Four of these carry samples in a 6,000 rpm centrifuge rotor, each swinging from hanging to level. Datum: the pivot axis, 116.5 mm from the rotor axis.

- Pivots: two fixed trunnions, 28 mm across, ends 100 apart, on faces 134 apart. The last 9 mm before each face flares as a quarter ellipse, 14 wide.
- The user lowers the bucket on from above and lifts it off, without tools or catches.
- Adapter: needs a space 95 (along the pivot) × 65, corners R12, lower edges R10, and stands 61.5 below the pivot. Its dished foot goes 9 deeper, in a space 64 across.
- Load: 600 g, centred 51 mm above the adapter's base; 30 kN at speed, plus the bucket's own pull.
- Surroundings: when level, a round wall 197 mm from the rotor axis, to be cleared by 2 mm; an opening 337 across above.
- Greased pivots; autoclaving at 121 °C; 25,000 runs.
- 2,000 a year.

The bucket's own mass pulls about as hard as the sample, so it is 7075-T6: light, with 168 MPa at a third of yield. At about 0.51 kg, each trunnion takes 30.4 kN.

Grooves open at the bottom let it drop on and lift off. They are 28.15 mm wide and bear over 7.4 mm, at 147 MPa. Their floors are 99.6 apart, for 0.4 mm of end play. The outer edges flare at 25° to clear the trunnions' roots, and the mouths open at 27° to find the trunnions.

The floor is dished to take the adapter's foot, which also stiffens it; it is 4.5 mm thick in the middle. The lower corners follow a barrel about the pivot, which keeps about 2.8 mm from the wall. Windows in the ends and finger notches in the sides save weight.

It is forged as a cup, heat treated, then milled all over. Pocket corners of 12 mm and a 10 mm floor blend suit a long cutter. Hard anodising protects the greased seats.

The model, in CadQuery:

```python
"""Bucket."""

import math
import cadquery as cq

SAMPLE_R = 178
PIVOT_R = 116.5
GAP_W = 134
TRUNNION_D = 28
TRUNNION_L = 17
ROOT_L = 9
BUCKET_L, BUCKET_W, BUCKET_H, BUCKET_CORNER = 123, 82, 75, 25
EAR_H, EAR_W, EAR_SLOPE = 29.5, 26, 60
POCKET_L, POCKET_W, POCKET_CORNER, POCKET_BLEND, POCKET_LEAD = 95, 65, 12, 10, 0.8  # takes the maker's adapters, which are sold apart
POCKET_H = SAMPLE_R - PIVOT_R
SOCKET_R, SOCKET_H, SOCKET_SIDE, SOCKET_FLAT, SOCKET_BLEND = 32, 70.5, 3, 18, 5  # centres an adapter's foot; a bottle, 63 x 130, stands on that, level with the floor
SOLE_R, SOLE_H, SOLE_FLAT, SOLE_BLEND = 38, 67, 20, 20
SOCKET = [(0, -SOCKET_H, 0), (SOCKET_FLAT, -SOCKET_H, SOLE_BLEND), (SOCKET_R, -POCKET_H - SOCKET_SIDE, SOCKET_BLEND), (SOCKET_R, 0, 0), (0, 0, 0)]
SOLE = [(0, -BUCKET_H, 0), (SOLE_FLAT, -BUCKET_H, 0), (SOLE_R, -SOLE_H, SOLE_BLEND), (BUCKET_L, -SOLE_H, 0), (BUCKET_L, EAR_H, 0), (0, EAR_H, 0)]
NOTCH_H, NOTCH_W, NOTCH_BLEND, EAR_BLEND = 35, 38, 30, 6  # one wide arc eases the stress in each corner of a notch
WAIST_H, TAPER, CHEEK_H, LEAN = 10, 9, 39, 8  # the ends thin below the waist, the sides below the cheeks
BELLY_R, BELLY_END_R = 78, 65  # the lower corners lie in a barrel about the pivot, to clear the bowl
GROOVE_W, END_PLAY, MOUTH_ANGLE = TRUNNION_D + 0.15, 0.4, 25  # the grooves are greased, and chamfered to clear the trunnions' roots
GROOVE_Z, GROOVE_Y, MOUTH_Y = (TRUNNION_D - GROOVE_W) / 2, (GAP_W - END_PLAY) / 2 - TRUNNION_L, GAP_W / 2 - ROOT_L
ENTRY_H, ENTRY_ANGLE = 61, 27  # below this, floor and flanks of a groove open out to find the trunnion
LOBE_H, LOBE_R, TONGUE_H = 23, 4.5, 9
WINDOW = [(-GROOVE_W / 2, GROOVE_Z, 0), (-GROOVE_W / 2, -LOBE_H, LOBE_R), (0, -TONGUE_H, LOBE_R), (GROOVE_W / 2, -LOBE_H, LOBE_R), (GROOVE_W / 2, GROOVE_Z, 0)]
NOTCH_SIDE = [(NOTCH_W / 2, -NOTCH_H, NOTCH_BLEND), (POCKET_L / 2, (POCKET_L - NOTCH_W) / 2 - NOTCH_H, EAR_BLEND), (POCKET_L / 2, 2 * EAR_H, 0)]
NOTCH = [(-y, z, radius) for y, z, radius in reversed(NOTCH_SIDE)] + NOTCH_SIDE


def tan(degrees):
    return math.tan(math.radians(degrees))


def rounded(plane, line):
    """A line through (u, v, corner radius)."""
    path = cq.Workplane(plane).moveTo(*line[0][:2])
    for before, (u, v, radius), after in zip(line, line[1:], line[2:]):
        if radius == 0:
            path = path.lineTo(u, v)
            continue
        corner = cq.Vector(u, v)
        back = (cq.Vector(*before[:2]) - corner).normalized()
        ahead = (cq.Vector(*after[:2]) - corner).normalized()
        angle = back.getAngle(ahead) / 2
        start = corner + back * (radius / math.tan(angle))
        middle = corner + (back + ahead).normalized() * (radius / math.sin(angle) - radius)
        stop = corner + ahead * (radius / math.tan(angle))
        path = path.lineTo(start.x, start.y).threePointArc((middle.x, middle.y), (stop.x, stop.y))
    return path.lineTo(*line[-1][:2])


def trunnion_groove():
    """The groove in a bucket's +y end, with its chamfer and its entry. The round end rests on the trunnion."""
    flare = (BUCKET_H - ENTRY_H) * tan(ENTRY_ANGLE)

    def slot(y):
        plane = cq.Plane(origin=(0, y, GROOVE_Z - BUCKET_H / 2), xDir=(0, 0, 1), normal=(0, 1, 0))
        return cq.Workplane(plane).slot2D(BUCKET_H + GROOVE_W, GROOVE_W)

    entry = (
        cq.Workplane("XY", origin=(0, GROOVE_Y + TRUNNION_L / 2, -BUCKET_H))
        .rect(GROOVE_W + 2 * flare, TRUNNION_L + 2 * flare)
        .extrude(BUCKET_H - ENTRY_H, taper=ENTRY_ANGLE)
    )
    return (
        slot(GROOVE_Y).extrude(GAP_W / 2 - GROOVE_Y)
        .union(slot(MOUTH_Y).extrude(GAP_W / 2 - MOUTH_Y, taper=-MOUTH_ANGLE))
        .union(entry)
    )


end, half, way = BUCKET_L / 2, BUCKET_W / 2, trunnion_groove()
bucket = (
    cq.Workplane("XY", origin=(0, 0, -BUCKET_H))
    .rect(BUCKET_W, BUCKET_L)
    .extrude(EAR_H + BUCKET_H)
    .edges("|Z")
    .fillet(BUCKET_CORNER)
)

# the ears, and the sides
side = [(half - (BUCKET_H - CHEEK_H) * tan(LEAN), -BUCKET_H), (half, -CHEEK_H), (half, EAR_H - (half - EAR_W / 2) * tan(EAR_SLOPE)), (EAR_W / 2, EAR_H)]
bucket = bucket.intersect(
    cq.Workplane("XZ").polyline(side + [(-x, z) for x, z in reversed(side)]).close().extrude(end, both=True)
)

# the ends
foot = end - (BUCKET_H - WAIST_H) * tan(TAPER)
bucket = bucket.intersect(
    cq.Workplane("YZ")
    .polyline([(-foot, -BUCKET_H), (foot, -BUCKET_H), (end, -WAIST_H), (end, EAR_H), (-end, EAR_H), (-end, -WAIST_H)])
    .close()
    .extrude(half, both=True)
)

# the belly
bucket = bucket.intersect(
    cq.Workplane("YZ")
    .moveTo(-end, 0)
    .lineTo(-end, BELLY_END_R)
    .threePointArc((0, BELLY_R), (end, BELLY_END_R))
    .lineTo(end, 0)
    .close()
    .revolve(360, (0, 0, 0), (1, 0, 0))
)

pocket = (
    cq.Workplane("XY", origin=(0, 0, -POCKET_H))
    .rect(POCKET_W, POCKET_L)
    .extrude(POCKET_H + EAR_H)
    .edges("|Z")
    .fillet(POCKET_CORNER)
    .faces("<Z")
    .edges()
    .fillet(POCKET_BLEND)
)
bucket = bucket.cut(pocket)

# the floor is dished, which stiffens it
bucket = bucket.intersect(rounded("YZ", SOLE).close().revolve(360, (0, 0, 0), (0, 1, 0)))
bucket = bucket.cut(rounded("YZ", SOCKET).close().revolve(360, (0, 0, 0), (0, 1, 0)))

# notches for the fingers, which lead into the pocket
rim = [(POCKET_W / 2, -POCKET_LEAD), (POCKET_W / 2 + POCKET_LEAD, 0), (BUCKET_W, 0)]
notch = rounded("YZ", NOTCH).close().val()
notches = cq.Solid.makeLoft([notch.moved(cq.Location((x, 0, z))) for x, z in sorted(rim + [(-x, z) for x, z in rim])], True)
bucket = bucket.cut(cq.Workplane(obj=notches))
bucket = (
    bucket.faces(">Z")
    .edges("|X")
    .filter(lambda e: abs(e.Center().y) < end - 1)
    .chamfer(POCKET_LEAD)
)

# windows; the tongue between the lobes lies against the trunnion's end
windows = (
    rounded("XZ", WINDOW)
    .threePointArc((0, GROOVE_Z + GROOVE_W / 2), WINDOW[0][:2])
    .close()
    .extrude(GROOVE_Y, both=True)
)
grooves = windows.union(way).union(way.rotate((0, 0, 0), (0, 0, 1), 180))

result = bucket.cut(grooves, clean=False)
```
